- Closes the gear train of a small servo, holds the top of its output shaft and fixes the servo to a frame.
- Datum: heights from the servo's bottom face; x from its centre, with the motor at plus.
- Below: a 40 x 20 body (ends R50, corners R2) with its top face at 24.4, a step 0.7 inside the outline, a seal at 23.3–23.8 and M2 threads on 34.5 x 15.7.
- Inside: wheels of Ø15.2 at x −10 and Ø13.6 at x 0 and 8.4, all below 34.6. Two Ø2.005 pins end at 36.2, at x 0 and 8.4.
- Output at x −10: bearing 6 x 10 x 2.5 from 34.6, with 0.1 float; shaft Ø5.9, with a 0.8 cord O-ring in a Ø4.7 groove at 37.5–38.6. The horn turns above 39.3.
- On top: four M2 x 16 screws with heads Ø3.5 x 1.4, a 2 x 0.4 O-ring under each head, and a 9.9 x 14.4 label, 0.1 thick, at x 9.1.
- Frame: cut-out 40.5 x 20.5, mounting face at 27, holes 4.5 on 48 x 10.
- Horn load 29 N at height 41; rain and knocks.
- Yearly need: 2,000.

The bearing, the pins and the shaft seal all need true bores on common centres. I mill the cover from 6061-T6 and cut those bores from below in one clamping, then anodise it with the bearing and pin seats plugged. A 10 µm film grows about 5 µm on each wall and would close the bearing seat to Ø9.995, too tight for the bearing to slip and float.

The gear room is a 37 x 17 mm slot, which leaves 1.5 mm side walls. The pins slip into Ø2.02 seats, so they find their place when the cover goes on. The bearing seat is Ø10.005. Above it, a Ø13 boss rises to 39 and gives the O-ring a Ø6 bore; the 0.65 mm radial gap squeezes the cord by 19 %.

The ears are 2 mm thick. A sideways 29 N, 14 mm above the mounting face, puts about 20 N on each hole and 12 MPa at the ear's root, which is blended at 0.5 mm. Slots of 2.8 mm open the holes to the end.

The rebate fits the body's step with 0.02 mm a side. Corner reliefs put the screw seats at 35.8, so the 1.4 mm heads stay below the top face at 37.5.

CAD program (FreeCAD, mm):

```python
"""Gear cover."""

import math
import FreeCAD as App
import Part
from FreeCAD import Vector

CASE_L, CASE_W, CASE_H = 40, 20, 39
END_R, CORNER_R = 50, 2
UPPER_SEAM_Z = 23.3
SEAM_GAP = 0.5
SEAL_W = 0.7
STEP_H = 0.6
STEP_PLAY = 0.02
COVER_Z = UPPER_SEAM_Z + SEAM_GAP
DECK_Z = COVER_Z + STEP_H
TOP_Z = 37.5
TOP_BEVEL = 1.5
BOSS_D, BOSS_EDGE, ROOT_BLEND, BLEND = 13, 0.4, 0.5, 0.2
LEAD_IN = 0.3
EAR_L, EAR_END_R, EAR_Z, EAR_T = 54, 100, 27, 2
MOUNT_X, MOUNT_Y, MOUNT_D, MOUNT_SLOT = 48, 10, 4.5, 2.8
SCREW_X, SCREW_Y = 34.5, 15.7
RELIEF_R = 2.05
TOP_SEAT_Z = 35.8
CLEAR_D = 2.2
GLAND_D = 3
GLAND_DEPTH = 0.32
CORNERS = [(i * SCREW_X / 2, j * SCREW_Y / 2) for i in (-1, 1) for j in (-1, 1)]
RECESS_X, RECESS_L, RECESS_W, RECESS_R, RECESS_DEPTH = 9.1, 10.5, 15, 0.6, 0.2


class Gear:
    """Involute spur teeth, 20 degrees."""

    def __init__(self, module, teeth):
        self.module = module
        self.teeth = teeth

    @property
    def pitch_d(self):
        return self.module * self.teeth


MOTOR_PINION, WHEEL_1 = Gear(0.3, 12), Gear(0.3, 44)
PINION_3, OUTPUT_WHEEL = Gear(0.5, 11), Gear(0.5, 29)
OUTPUT_X = -(PINION_3.pitch_d + OUTPUT_WHEEL.pitch_d) / 2
MOTOR_X = (MOTOR_PINION.pitch_d + WHEEL_1.pitch_d) / 2
WHEEL_1_W = 1.2
WHEEL_2_W = 1.4
WHEEL_3_W = 2.2
PINION_3_W = 3.9
END_PLAY = 0.05
OUTPUT_FLOAT = 0.1
THRUST_H = 0.3
WHEEL_GAP = 0.4
WHEEL_1_Z = DECK_Z + END_PLAY + THRUST_H
PINION_1_Z = WHEEL_1_Z + WHEEL_1_W
WHEEL_2_Z = PINION_1_Z + WHEEL_GAP
PINION_3_Z = WHEEL_2_Z + WHEEL_2_W + WHEEL_GAP
WHEEL_3_Z = PINION_3_Z + PINION_3_W
TRAIN_TOP_Z = WHEEL_3_Z + WHEEL_3_W
CEILING_Z = TRAIN_TOP_Z + THRUST_H + END_PLAY
PIN_SLIP_D = 2.02
PIN_DRILL_D = 1.8
REAM_SHORT = 0.5
PIN_SEAT_Z = 36.4
SHAFT_HOLE_D = 6
UPPER_BEARING = (6, 10, 2.5)
BEARING_PLAY = 0.005
RING_RELIEF = 0.15
UPPER_RELIEF_D = 8.6
BEARING_TOP_Z = CEILING_Z + UPPER_BEARING[2]
BEARING_SEAT_Z = BEARING_TOP_Z + OUTPUT_FLOAT
GEAR_ROOM_L, GEAR_ROOM_W = 37, 17


def rim(part, z, radius=None):
    """The edges of a part that lie at one height; with a radius, only the circles of that size."""
    edges = [e for e in part.Edges
             if all(abs(p.z - z) < 1e-5 for p in [e.CenterOfMass] + [v.Point for v in e.Vertexes])]
    return [e for e in edges
            if radius is None or isinstance(e.Curve, Part.Circle) and abs(e.Curve.Radius - radius) < 1e-5]


def half_turn(shape):
    return shape.rotated(Vector(0, 0, 0), Vector(0, 0, 1), 180)


def face_from_half(curves):
    """A face from half of its outline; the other half is the same, turned about Z."""
    half = [c.toShape() for c in curves]
    return Part.Face(Part.Wire(half + [half_turn(e) for e in half]))


def bowed_outline(length, end_r, z, inset=0):
    """Straight sides, bowed ends and round corners."""
    side, bow, r = CASE_W / 2 - inset, end_r - inset, CORNER_R - inset
    bow_x = length / 2 - end_r
    corner_y = side - r
    corner_x = bow_x + math.sqrt((bow - r) ** 2 - corner_y ** 2)
    start = math.asin(corner_y / (bow - r))
    middle = (start + math.pi / 2) / 2
    end_x, end_y = bow_x + bow * math.cos(start), bow * math.sin(start)
    mid_x, mid_y = corner_x + r * math.cos(middle), corner_y + r * math.sin(middle)
    return face_from_half([
        Part.Arc(Vector(end_x, -end_y, z), Vector(bow_x + bow, 0, z), Vector(end_x, end_y, z)),
        Part.Arc(Vector(end_x, end_y, z), Vector(mid_x, mid_y, z), Vector(corner_x, side, z)),
        Part.LineSegment(Vector(corner_x, side, z), Vector(-corner_x, side, z)),
        Part.Arc(Vector(-corner_x, side, z), Vector(-mid_x, mid_y, z), Vector(-end_x, end_y, z)),
    ])


def case_outline(z, inset=0):
    return bowed_outline(CASE_L, END_R, z, inset)


def mounting_holes():
    holes = []
    for y in (-MOUNT_Y / 2, MOUNT_Y / 2):
        hole = Part.makeCylinder(MOUNT_D / 2, EAR_T, Vector(MOUNT_X / 2, y, EAR_Z))
        slot = Part.makeBox(EAR_L - MOUNT_X, MOUNT_SLOT, EAR_T, Vector(MOUNT_X / 2, y - MOUNT_SLOT / 2, EAR_Z))
        hole = hole.fuse(slot).removeSplitter()
        holes += [hole, half_turn(hole)]
    return holes


def rounded_box(length, width, height, radius, x, y, z):
    """A box with round upright edges, centred on x and y, that stands on z."""
    box = Part.makeBox(length, width, height, Vector(x - length / 2, y - width / 2, z))
    upright = [e for e in box.Edges if abs(e.Vertexes[0].Z - e.Vertexes[1].Z) > 1e-5]
    return box.makeFillet(radius, upright)


def corner_reliefs():
    """Room for the screw heads, open to the side and the end."""
    size = 5 * RELIEF_R
    x, y = (SCREW_X + size - 2 * RELIEF_R) / 2, (SCREW_Y + size - 2 * RELIEF_R) / 2
    return [rounded_box(size, size, CASE_H, RELIEF_R, i * x, j * y, TOP_SEAT_Z) for i in (-1, 1) for j in (-1, 1)]


def label_recess():
    return rounded_box(RECESS_L, RECESS_W, RECESS_DEPTH, RECESS_R, RECESS_X, 0, TOP_Z - RECESS_DEPTH)


def gear_room(z):
    r = GEAR_ROOM_W / 2
    x = GEAR_ROOM_L / 2 - r
    return face_from_half([
        Part.Arc(Vector(x, -r, z), Vector(x + r, 0, z), Vector(x, r, z)),
        Part.LineSegment(Vector(x, r, z), Vector(-x, r, z)),
    ])


def turned(*corners):
    """A half section (radius, height), revolved about Z."""
    points = [Vector(r, 0, z) for r, z in corners]
    section = Part.Face(Part.makePolygon(points + points[:1]))
    return section.revolve(Vector(0, 0, 0), Vector(0, 0, 1), 360)


def ear_blends():
    """The fillet where each ear meets the end of the cover."""
    ear_top = EAR_Z + EAR_T
    blends = Part.makeBox(EAR_L, 2 * CASE_W, BLEND, Vector(-EAR_L / 2, -CASE_W, ear_top - BLEND))
    blends = blends.fuse(case_outline(ear_top).extrude(Vector(0, 0, 2 * ROOT_BLEND))).removeSplitter()
    root = [e for e in rim(blends, ear_top)
            if abs(e.CenterOfMass.y) < CASE_W / 2 + BLEND and abs(e.CenterOfMass.x) < CASE_L / 2 + BLEND]
    blends = blends.makeFillet(ROOT_BLEND, root)
    length = CASE_L + 2 * ROOT_BLEND + BLEND
    return blends.common(Part.makeBox(length, CASE_W, CASE_H, Vector(-length / 2, -CASE_W / 2, 0)))


def make_gear_cover():
    ears = bowed_outline(EAR_L, EAR_END_R, EAR_Z).extrude(Vector(0, 0, EAR_T))
    for hole in mounting_holes():
        ears = ears.cut(hole)
    ears = ears.makeFillet(BLEND, rim(ears, EAR_Z + EAR_T))

    cover = case_outline(COVER_Z).extrude(Vector(0, 0, TOP_Z - COVER_Z))
    cover = cover.makeChamfer(TOP_BEVEL, rim(cover, TOP_Z))
    boss = Part.makeCylinder(BOSS_D / 2, CASE_H - TOP_Z, Vector(OUTPUT_X, 0, TOP_Z))
    cover = cover.fuse(boss).removeSplitter()
    cover = cover.makeFillet(ROOT_BLEND, rim(cover, TOP_Z, BOSS_D / 2))
    cover = cover.makeFillet(BOSS_EDGE, rim(cover, CASE_H))
    cover = cover.fuse(ears).removeSplitter()
    cover = cover.fuse(ear_blends()).removeSplitter()
    for relief in corner_reliefs():
        cover = cover.cut(relief)
    cover = cover.cut(label_recess())

    # Rebate, which locates the cover, and gear room
    for outline, z in ((case_outline(COVER_Z, SEAL_W - STEP_PLAY), DECK_Z), (gear_room(COVER_Z), CEILING_Z)):
        cover = cover.cut(outline.extrude(Vector(0, 0, z - COVER_Z)))

    # Seats of the gear pins
    for x in (0, MOTOR_X):
        base = Vector(x, 0, DECK_Z)
        cover = cover.cut(Part.makeCylinder(PIN_SLIP_D / 2, PIN_SEAT_Z - DECK_Z, base))
        cover = cover.cut(Part.makeCylinder(PIN_DRILL_D / 2, PIN_SEAT_Z + REAM_SHORT - DECK_Z, base))
    cover = cover.makeChamfer(BLEND, rim(cover, CEILING_Z, PIN_SLIP_D / 2))

    # Seat of the upper bearing, and the hole that the shaft ring seals in
    seat, hole, relief_z = (UPPER_BEARING[1] + BEARING_PLAY) / 2, SHAFT_HOLE_D / 2, BEARING_SEAT_Z + RING_RELIEF
    bore = turned((0, CEILING_Z), (seat + LEAD_IN, CEILING_Z), (seat, CEILING_Z + LEAD_IN), (seat, BEARING_SEAT_Z), (UPPER_RELIEF_D / 2, BEARING_SEAT_Z),
                  (UPPER_RELIEF_D / 2, relief_z), (hole + BLEND, relief_z), (hole, relief_z + BLEND), (hole, CASE_H - BLEND), (hole + BLEND, CASE_H), (0, CASE_H))
    cover = cover.cut(bore.translated(Vector(OUTPUT_X, 0, 0)))

    for x, y in CORNERS:
        cover = cover.cut(Part.makeCylinder(CLEAR_D / 2, TOP_SEAT_Z, Vector(x, y, 0)))
        cover = cover.cut(Part.makeCylinder(GLAND_D / 2, GLAND_DEPTH, Vector(x, y, TOP_SEAT_Z - GLAND_DEPTH)))
    return cover


result = make_gear_cover()
Part.show(result)
```
